This is the first gear on each of the four small motors that drive a robot vacuum cleaner's wheels and side brushes. It sits on a 2.0 mm knurled shaft and drives an acetal wheel of 40 teeth, module 0.5, 20 degrees, profile shift -0.3, whose axis is 13.0 mm away. That wheel's teeth lie from 2.3 to 4.3 mm in front of the motor's face, and the motor's boss stands out 1.2 mm. This first stage must reduce by 40 to 12. The motor turns at up to about 7,000 rpm and gives at most 3.7 mN·m. The gear runs in a closed case and must be quiet; 400,000 are needed a year.

Ratio and centre distance settle the teeth: 12 of module 0.5, since 0.5 × (12 + 40) / 2 = 13.0 mm. Twelve teeth at 20 degrees would be undercut, so the profile is shifted outward by 0.3, just enough to avoid it; the wheel's opposite shift keeps the centres unchanged.

PA6 against the acetal wheel is an unlike pair, which wears less and runs more quietly than acetal on itself. The tooth force is 3.7 / 3 = 1.2 N. Over a 2 mm face, with a form factor of 0.25, that gives 1.2 / (2 × 0.5 × 0.25) = 5 MPa, which is low for nylon.

The gear is 2.6 mm long and overhangs the wheel by 0.3 mm at each side, so a small error in pressing it on costs no tooth width. The bore is 1.94 mm for the press fit and has a lead-in. About 1.5 mm of wall remains under the teeth. At 400,000 a year it is moulded, with wire-cut teeth in the tool.

CAD program (CadQuery, mm):

```python
"""Pinion. Z = 0 is its end toward the motor, with the bore's lead-in, 2.0 mm in front of the motor's face."""

import math
import cadquery as cq

MODULE = 0.5
SHIFT = 0.3
BACKLASH = 0.06
PINION_TEETH = 12
LEVELS = ((2.3, 4.3), (4.7, 6.7), (7.1, 9.6), (10, 14))  # each stage's wheel, from the motor's face
OVERHANG = 0.3
MOTOR_SHAFT = 2


def polar(radius, degrees):
    return radius * math.cos(math.radians(degrees)), radius * math.sin(math.radians(degrees))


def gear(teeth, module, shift):
    """Involute outline, 20 degrees, with a tooth on +x."""
    pressure, pitch = math.radians(20), module * teeth / 2
    base, root, tip = pitch * math.cos(pressure), pitch + module * (shift - 1.25), pitch + module * (shift + 0.95)
    involute = lambda angle: math.tan(angle) - angle
    thick = module * (math.pi / 2 + 2 * shift * math.tan(pressure)) - BACKLASH / 2
    half = lambda r: math.degrees(thick / (2 * pitch) + involute(pressure) - involute(math.acos(min(base / r, 1))))
    radii = (base, (base + tip) / 2, tip)
    outline = cq.Workplane("XY").moveTo(*polar(base, -half(base)))
    for k in range(teeth):
        at, following = k * 360 / teeth, (k + 1) * 360 / teeth
        rise, fall = [polar(r, at - half(r)) for r in radii], [polar(r, at + half(r)) for r in radii[::-1]]
        outline = (
            outline.threePointArc(rise[1], rise[2])
            .lineTo(*fall[0])
            .threePointArc(fall[1], fall[2])
            .lineTo(*polar(root, at + half(root)))
            .lineTo(*polar(root, following - half(root)))
        )
        if k < teeth - 1:
            outline = outline.lineTo(*polar(base, following - half(base)))
    return outline.close()


bore = MOTOR_SHAFT - 0.06

result = (
    gear(PINION_TEETH, MODULE, SHIFT)
    .extrude(LEVELS[0][1] - LEVELS[0][0] + 2 * OVERHANG)
    .faces("<Z")
    .workplane(origin=(0, 0, 0))
    .cskHole(bore, bore + 2 * 0.3, 90)
)
```
